- Hinges a folding spray boom to a tube of a drone's landing gear. 800 a year.
- Datum: the pivot axis, with x outward along the open boom and z square to it, upward.
- Gear tube: 16 mm, parallel to the pivot, at x = -17, z = 10. A separate cap grips its far side; the cap has 3.4 mm holes at z = -2 and 22, 16.5 mm to either side of the middle.
- Boom fitting: 24 mm wide, with a 1 mm friction washer on each side. Its tail reaches x = -16, with its top at z = -1.
- An M5 pivot bolt with disc springs must squeeze the washers through an 8 mm spacer, without bending the bracket.
- The boom's weight gives up to 1 N m, three times that in a hard landing. It turns up 74 degrees and must stop firmly when open.
- Wet, with crop chemicals.

The bracket needs a clamp, a fork and a stop in fixed relation, so one piece is milled from 6061-T6 and anodised.

Its back is half of a 16 mm bore, 40 mm long. The face stands 0.3 mm short of the tube's middle, so the screws grip the tube before bracket and cap can meet. Four M3 threads, 9 mm deep, take them.

The fork is 26.5 mm wide for 26 mm of fitting and washers. Stiff ears would swallow the springs' force. One ear is therefore bored 8.1 mm, and the spacer slides in it and presses the washers directly.

The boom's weight lifts its tail. A bridge between the ears, with its underside at z = -1, catches the tail and is the open stop. In a hard landing 3 N m at about 16 mm gives some 190 N, which the solid bridge passes straight to the tube.

The part in CadQuery (millimetres):

```python
"""Boom bracket. Clamps on the gear tube. The boom's tail bears under its bridge, which is the open stop."""

import math
import cadquery as cq

GEAR_D = 16
BOOM_DROP = 13
BRACE_IN_BOOM = (-17, 10)
BRACKET_HALF, BRACKET_GAP, BRACKET_EAR, BRACKET_SPLIT, BRACKET_THREAD = 20, 13, 6.5, 0.3, 9
PIVOT_HOLE = 5.1
PIVOT_SPACER = 8
FORK_PLAY = 0.5
BRACKET_SCREW_Y = 16.5
BRACKET_SCREW_Z = 12
BRACKET_HIGH = 32
BOOM_SOCKET_HALF = 12


def turned(point, degrees):
    c, s = math.cos(math.radians(degrees)), math.sin(math.radians(degrees))
    return (point[0] * c - point[1] * s, point[0] * s + point[1] * c)


BRACKET_SCREWS = [(i * BRACKET_SCREW_Y, BRACE_IN_BOOM[1] + j * BRACKET_SCREW_Z) for i in (-1, 1) for j in (-1, 1)]

face, mid = BRACE_IN_BOOM[0] + BRACKET_SPLIT, BRACE_IN_BOOM[1]
ear = [turned((BRACKET_EAR, 0), a) for a in (-90, -30, 28)]

bore = cq.Workplane("XZ").pushPoints([BRACE_IN_BOOM]).circle(GEAR_D / 2).extrude(BRACKET_HALF, both=True)
# the nut presses the friction washers through a spacer that slides in this ear
spacer = cq.Workplane("XZ").circle(PIVOT_SPACER / 2 + 0.05).extrude(-BRACKET_HALF)
gap = cq.Workplane("XY").box(20, 2 * BRACKET_GAP + FORK_PLAY, 60, centered=(False, True, True)).translate((-BRACKET_EAR, FORK_PLAY / 2, 0))
socket = (
    cq.Workplane("YZ")
    .center(FORK_PLAY / 2, BOOM_SOCKET_HALF - BOOM_DROP - 20 / 2)
    .rect(2 * BRACKET_GAP + FORK_PLAY, 20)
    .extrude(-20)
    .edges("|X")
    .fillet(3.2)
)
screws = cq.Workplane("YZ").workplane(offset=face).pushPoints(BRACKET_SCREWS).circle(1.5).extrude(BRACKET_THREAD)

bracket = (
    cq.Workplane("XZ")
    .moveTo(*ear[2])
    .lineTo(-BRACKET_EAR, mid + BRACKET_HIGH / 2)
    .lineTo(face, mid + BRACKET_HIGH / 2)
    .lineTo(face, -BRACKET_EAR)
    .lineTo(*ear[0])
    .threePointArc(ear[1], ear[2])
    .close()
    .moveTo(0, 0)
    .circle(PIVOT_HOLE / 2)
    .extrude(BRACKET_HALF, both=True)
    .cut(bore)
    .cut(spacer)
    .cut(gap)
    .cut(socket)
    .cut(screws)
)

result = bracket
```
